Wafers travel under the arms of a vacuum robot, so eight of its link pivots must be closed as well as have their bearings held; at 150 robots that is 1200 caps a year, for 10⁻⁶ Pa and up to 80 °C. Each pivot is a steel liner with an M30 x 1 thread 5 mm deep, and nothing may stand out of its mouth. The bearing lies 4.5 mm below the mouth: its outer ring, 25 to 28 mm in diameter, is to be clamped, while on the inner ring a washer 19 mm wide and 3 mm high turns with the pin; a hand load of 1.5 kg, up to 586 mm away, tilts the bearings with up to 8.6 N m, and the pivot is vented at its other end.

A threaded ring would hold the bearing but leave a hole for particles, so the cap is a closed cup. It can be closed because the pivot vents elsewhere. It is turned from 304 bar, which needs no coating in vacuum.

The cap is 4.5 mm high and ends flush with the liner. Only its rim presses, on the outer ring: a step 24 mm wide and 0.8 mm deep keeps it off the turning parts. Inside that, a hollow of 20 mm, 3.4 mm deep, leaves the washer 0.5 mm all round and 0.4 mm above. The roof is still 1.1 mm thick.

If one pivot took the whole tilt, the bearing's edge would push with 8.6 / 0.028 = 310 N, which is little for an M30 thread. Vacuum epoxy locks the thread, so that the swinging link cannot work the cap loose.

Two holes for a pin spanner, 2 mm wide and 2.4 mm deep, are blind, so the cup stays closed.

The part in CadQuery (millimetres):

```python
"""Pivot cap. M30 x 1. A closed cup, so that nothing drops from a pivot on to a wafer; the pivot vents at its other end.
z = 0 is the rim that presses on the bearing; the liner's mouth is at z = 4.5."""

import math
import cadquery as cq


def polar(radius, angle):
    return radius * math.cos(math.radians(angle)), radius * math.sin(math.radians(angle))


def bolt_circle(diameter, count, start=0):
    return [polar(diameter / 2, start + 360 * k / count) for k in range(count)]


PIVOT_BEARING, SHOULDER_BEARING = (15, 28, 7), (20, 32, 7)
CAP_T = 4.5
PIVOT_RELIEF = 24
CAP_THREAD = {PIVOT_BEARING: (30, 1), SHOULDER_BEARING: (33, 1)}
CAP_STEP = 0.8
CAP_HOLLOW = 3.4
CAP_HOLLOW_D = 20
CAP_HOLES, CAP_PIN = bolt_circle(24.5, 2), (2, 2.4)  # blind holes for a pin spanner: diameter and depth


def cap_blank(d, pitch):
    return cq.Workplane("XY").circle(d / 2).extrude(CAP_T).edges("%CIRCLE").chamfer(0.6 * pitch)


cap = (
    cap_blank(*CAP_THREAD[PIVOT_BEARING])
    .faces("<Z")
    .workplane(origin=(0, 0, 0))
    .cboreHole(CAP_HOLLOW_D, PIVOT_RELIEF, CAP_STEP, depth=CAP_HOLLOW)
    .faces(">Z")
    .workplane(origin=(0, 0, CAP_T))
    .pushPoints(CAP_HOLES)
    .hole(*CAP_PIN)
)

result = cap
```
